This ring joins a child's arm socket to the prosthetic elbow, and the elbow turns in it. We need 800 a year.

Take the elbow's flat deck, 43 mm across, as height 0. A spigot of 26.9 mm rises from it through your middle. A plastic washer, 40 outside, 27.4 inside and 1 thick, lies on the deck and carries you. A second one, 34.6 by 27.4 by 1, lies on you, and a disc of 34.7 mm presses on it with its underside at 8.2. The disc's rim ends at 14.2, and you should be flush with it.

The clinic laminates the socket directly onto your outside, which must be 43.5 mm. The clamp force is 390 N, the joint slips at 1.9 N m, and the child may be pulled by the arm with 100 N. Expect sweat. The fitter must be able to see where front and sides are.

The resin must grip in two directions: 1.9 N m of turning, which is 1900 / 21.75 = 87 N at the rim, and a pull of 100 N. Two diamond-knurled bands take the turning. Two round-bottomed grooves, into which the laminate is tied, take the pull.

The inside follows the stack. An inner shoulder 6.2 mm thick lies between the two washers, with a 27.1 bore that runs on the spigot. Above it a 35.2 mouth clears the disc. Below it a shallow 40.6 recess centres the lower washer and leaves 0.4 mm to the deck.

The deeper groove, 1.6 mm, sits beside the thick shoulder. The 1.1 mm one sits beside the mouth, where 3 mm of wall remains.

All of this is round, so I turn it from 6061 bar and roll the knurls. Anodising protects it from sweat. Three V-shaped ticks across the top face mark front and sides.

The model, in CadQuery:

```python
"""Lamination ring: Z up, with the elbow's deck at z = 10, so heights here are 10 more than from the deck; front toward -X."""

import math

import cadquery as cq

LEAD_IN = 0.3
DECK_Z = 10
RING_D, RING_BOTTOM, RING_TOP = 43.5, 10.4, 24.2  # socket connection 43.5 mm
RING_CHAMFER = 0.3
RING_GROOVES = ((14.4, 3, 1.6), (19.6, 2, 1.1))  # middle, width, depth
RING_MOUTH_D = 35.2
RING_BORE_D, RING_RECESS_D = 27.1, 40.6
KNURL_TEETH, KNURL_ROW, KNURL_DEPTH = 96, 0.7, 0.45  # diamond knurl: teeth in a row, rows apart, depth
TICK_W, TICK_ANGLES = 0.6, (90, 180, 270)
THRUST_T = 1
SLIDE_T = 1
DISC_BOTTOM = 18.2
SHOULDER_Z = DISC_BOTTOM - SLIDE_T


def knurl_band(z0, z1):
    """A band of diamonds: staggered rows of pyramids, whose tips lie on the ring's outside."""
    rows, count = round((z1 - z0) / KNURL_ROW), 2 * KNURL_TEETH

    def point(j, k):
        radius, angle = RING_D / 2 - KNURL_DEPTH * ((j + k) % 2), 2 * math.pi * j / count
        return cq.Vector(radius * math.cos(angle), radius * math.sin(angle), z0 + (z1 - z0) * k / rows)

    grid = [[point(j, k) for j in range(count)] for k in range(rows + 1)]
    facets = [grid[0], grid[-1]]
    for k, (low, high) in enumerate(zip(grid, grid[1:])):
        for j in range(count):
            corners = [low[j - 1], low[j], high[j], high[j - 1]]
            a, b, c, d = corners if (j + k) % 2 == 0 else corners[1:] + corners[:1]  # a valley runs from a to c
            facets += [(a, b, c), (a, c, d)]
    faces = [cq.Face.makeFromWires(cq.Wire.makePolygon(facet, close=True)) for facet in facets]
    return cq.Solid.makeSolid(cq.Shell.makeShell(faces))


r, c, recess, root = RING_D / 2, RING_CHAMFER, DECK_Z + THRUST_T, RING_D / 2 - KNURL_DEPTH - 0.05
(deep_z, deep_w, _), (fine_z, fine_w, _) = RING_GROOVES

ring = (
    cq.Workplane("XZ")
    .polyline([(0, RING_BOTTOM), (r - c, RING_BOTTOM), (r, RING_BOTTOM + c), (r, deep_z), (root, deep_z), (root, RING_TOP), (0, RING_TOP)])
    .close()
    .revolve(360, (0, 0, 0), (0, 1, 0))
)
for z, width, depth in RING_GROOVES:  # the socket's laminate is tied into these
    groove = cq.Workplane("XZ").pushPoints([(r, z)]).slot2D(2 * depth, width).revolve(360, (0, 0, 0), (0, 1, 0))
    ring = ring.cut(groove)

ring = ring.union(knurl_band(deep_z + deep_w / 2, fine_z - fine_w / 2))
ring = ring.union(knurl_band(fine_z + fine_w / 2, RING_TOP - c))

bore = (
    cq.Workplane("XZ")
    .polyline([
        (0, RING_BOTTOM), (0, RING_TOP), (RING_MOUTH_D / 2 + LEAD_IN, RING_TOP), (RING_MOUTH_D / 2, RING_TOP - LEAD_IN), (RING_MOUTH_D / 2, SHOULDER_Z),
        (RING_BORE_D / 2, SHOULDER_Z), (RING_BORE_D / 2, recess + LEAD_IN), (RING_BORE_D / 2 + LEAD_IN, recess), (RING_RECESS_D / 2, recess), (RING_RECESS_D / 2, RING_BOTTOM),
    ])
    .close()
    .revolve(360, (0, 0, 0), (0, 1, 0))
)
ring = ring.cut(bore)

# alignment ticks at the front and both sides
tick = cq.Workplane("YZ", origin=(0, 0, RING_TOP)).polygon(4, TICK_W).extrude(RING_D)
for angle in TICK_ANGLES:
    ring = ring.cut(tick.rotate((0, 0, 0), (0, 0, 1), angle))

result = ring
```
